In a spring-applied parking brake this plate presses on a friction disc, and a magnet pulls it back through 0.2 mm, or 0.6 mm when the lining is worn. Six springs at 45 mm radius push it with 78 N each against a lining of 56 to 77 mm diameter; the magnet's pole faces span 30 to 48 and 76 to 102 mm. Three fixed 8.53 mm sleeves at 45 mm radius, at 30°, 150° and 270°, keep it from turning against 4.6 N m, and their 11.5 mm heads, 8.2 mm from the magnet's face, keep it captive. A 25 mm splined hub turns through the middle and a rubber collar of 104 mm bore surrounds it. It runs dry, indoors; 1,000 a year.

What counts is flatness over a 0.2 mm gap and enough iron for the flux. The plate is laser cut from S235, ground flat and parallel, and phosphated, which adds little thickness.

- It is 6 mm thick. At the inner pole's edge it offers π × 48 × 6 = 905 mm² to the flux of a 1,103 mm² pole face. With 0.6 mm of worn gap it still stays clear of the sleeves' heads.
- The outside is 101 mm, covering nearly all of the outer pole and free of the collar. The 31 mm bore clears the hub by 3 mm.
- Slots 8.9 mm wide slide on the sleeves with 0.37 mm of play and are too narrow for the heads. Closed holes would leave only 1 mm of edge, so the slots run out. Each sleeve takes just 4.6 / (3 × 0.045) = 34 N.

The part in FreeCAD (millimetres):

```python
"""Brake armature plate."""

import FreeCAD as App
import Part
from FreeCAD import Vector

PLATE_D = 101
PLATE_BORE = 31
PLATE_T = 6
BRAKE_SCREW_R = 45
BRAKE_SCREW_ANGLES = (30, 150, 270)
PLATE_SLOT_W = 8.9

ORIGIN = Vector(0, 0, 0)
Z_AXIS = Vector(0, 0, 1)

plate = Part.makeCylinder(PLATE_D / 2, PLATE_T)
plate = plate.cut(Part.makeCylinder(PLATE_BORE / 2, PLATE_T))
# Turn the cylinder's seam into the first slot, so the rim faces stay whole
plate = plate.rotated(ORIGIN, Z_AXIS, BRAKE_SCREW_ANGLES[0])

# Slot along +X, round at the screw and open through the rim
half_w = PLATE_SLOT_W / 2
x_end = PLATE_D / 2 + PLATE_SLOT_W
p1 = Vector(BRAKE_SCREW_R, half_w, 0)
p2 = Vector(BRAKE_SCREW_R, -half_w, 0)
p3 = Vector(x_end, -half_w, 0)
p4 = Vector(x_end, half_w, 0)
profile = Part.Wire([
    Part.Arc(p1, Vector(BRAKE_SCREW_R - half_w, 0, 0), p2).toShape(),
    Part.LineSegment(p2, p3).toShape(),
    Part.LineSegment(p3, p4).toShape(),
    Part.LineSegment(p4, p1).toShape(),
])
slot = Part.Face(profile).extrude(Vector(0, 0, PLATE_T))

for angle in BRAKE_SCREW_ANGLES:
    plate = plate.cut(slot.rotated(ORIGIN, Z_AXIS, angle))

result = plate
Part.show(result)
```
